Motor starters of up to 4 kg clip onto this rail, which must follow EN 60715, 35 x 15, and is screwed to the front of a steel plate 106 mm wide. The M4 screws stand on the rail's centre line, 9.5 and 44.5 mm to each side of its middle, and also earth it. A plastic bar crosses the rail at right angles, 27 mm left of the middle: it is 18.5 mm wide, lies 0.15 mm above the rail's floor, stands 7.4 mm high and has two bumps, 6 mm wide and 0.6 mm higher, that must pass as it is slid in from above. The starter's foot needs both lips along the whole length. Each year 4,000 are fitted, in dry cabinets.

Standard rolled rail would need its crossing cut through finished bends. At 4,000 a year I cut a flat blank of 1.5 mm DC01 by laser, with every opening in it, then fold the lips and the webs and zinc-plate it.

The section is 35 over the lips, 27 over the trough and 15 deep, with 1.25 inside radii. It is 106 long, as wide as the plate. Four 4.5 holes take the screws.

Each web has a window 19.1 wide, which gives the bar 0.3 on each side, and a narrower step 7 wide for the bumps. The window runs down through the floor's bend. Only a strip about 3 high is left between it and the lip's bend, too little to hold a clean fold, so a slit takes that bend out over the same width. The lip's outer part runs on unbroken for the starter's foot.

CAD program (FreeCAD, mm):

```python
"""Device rail."""

import FreeCAD as App
import Part
from FreeCAD import Vector

PLAY, RUN = 0.15, 0.3  # a side in fixed seats; where a moulding slides on steel
WIDTH = 106
MODULE = 54  # three 18 mm busbar positions
MODULE_X = (-MODULE / 2, MODULE / 2)
HOLE_SPAN = 35
COLUMNS = [x + side * HOLE_SPAN / 2 for x in MODULE_X for side in (-1, 1)]
RAIL_W, RAIL_TROUGH, RAIL_DEPTH, RAIL_T, RAIL_R, SCREW_HOLE = 35, 27, 15, 1.5, 1.25, 4.5
BAR_W = 18.5
BAR_D = 7.4
BAR_Y = -RAIL_T - PLAY  # its back lies on the rail's floor, which leaves a device's hooks their room
PIP_W = 6
PIP_D = 0.6
BAR_WINDOW, PIP_WINDOW = BAR_W + 2 * RUN, PIP_W + 1


def fillet_bends(shape, corners, radius):
    """Round the lengthwise edges at these (y, z) corners, on both sides of the rail."""
    centres = [Vector(0, y, side * z) for y, z in corners for side in (-1, 1)]
    edges = [e for e in shape.Edges if any(e.CenterOfMass.distanceToPoint(c) < 0.01 for c in centres)]
    return shape.makeFillet(radius, edges)


# The section's corners as (y, z), outside and inside the bends at the floor and the lip
web = RAIL_TROUGH / 2
outside = [(0, web), (-RAIL_DEPTH, web - RAIL_T)]
inside = [(-RAIL_T, web - RAIL_T), (RAIL_T - RAIL_DEPTH, web)]
half = [
    outside[0],
    inside[1],
    (RAIL_T - RAIL_DEPTH, RAIL_W / 2),
    (-RAIL_DEPTH, RAIL_W / 2),
    outside[1],
    inside[0],
]
section = half + [(y, -z) for y, z in reversed(half)]
points = [Vector(-WIDTH / 2, y, z) for y, z in section]
rail = Part.Face(Part.makePolygon(points + points[:1])).extrude(Vector(WIDTH, 0, 0))
rail = fillet_bends(rail, outside, RAIL_R + RAIL_T)
rail = fillet_bends(rail, inside, RAIL_R)

cuts = [Part.makeCylinder(SCREW_HOLE / 2, RAIL_T, Vector(x, 0, 0), Vector(0, -1, 0)) for x in COLUMNS]

# Each web has a window for the support bar and its pips, and a slit along the lip's bend
face = BAR_Y - BAR_D - PLAY
reach = RAIL_R + RAIL_T / 2
for side in (-1, 1):
    z = side * (RAIL_TROUGH - RAIL_T) / 2 - reach
    for width, y, height in (
        (BAR_WINDOW, face, -face),
        (PIP_WINDOW, face - PIP_D, PIP_D - face),
        (BAR_WINDOW, -RAIL_DEPTH, RAIL_R + RAIL_T),
    ):
        cuts.append(Part.makeBox(width, height, 2 * reach, Vector(MODULE_X[0] - width / 2, y, z)))

result = rail.cut(cuts).removeSplitter()
Part.show(result)
```
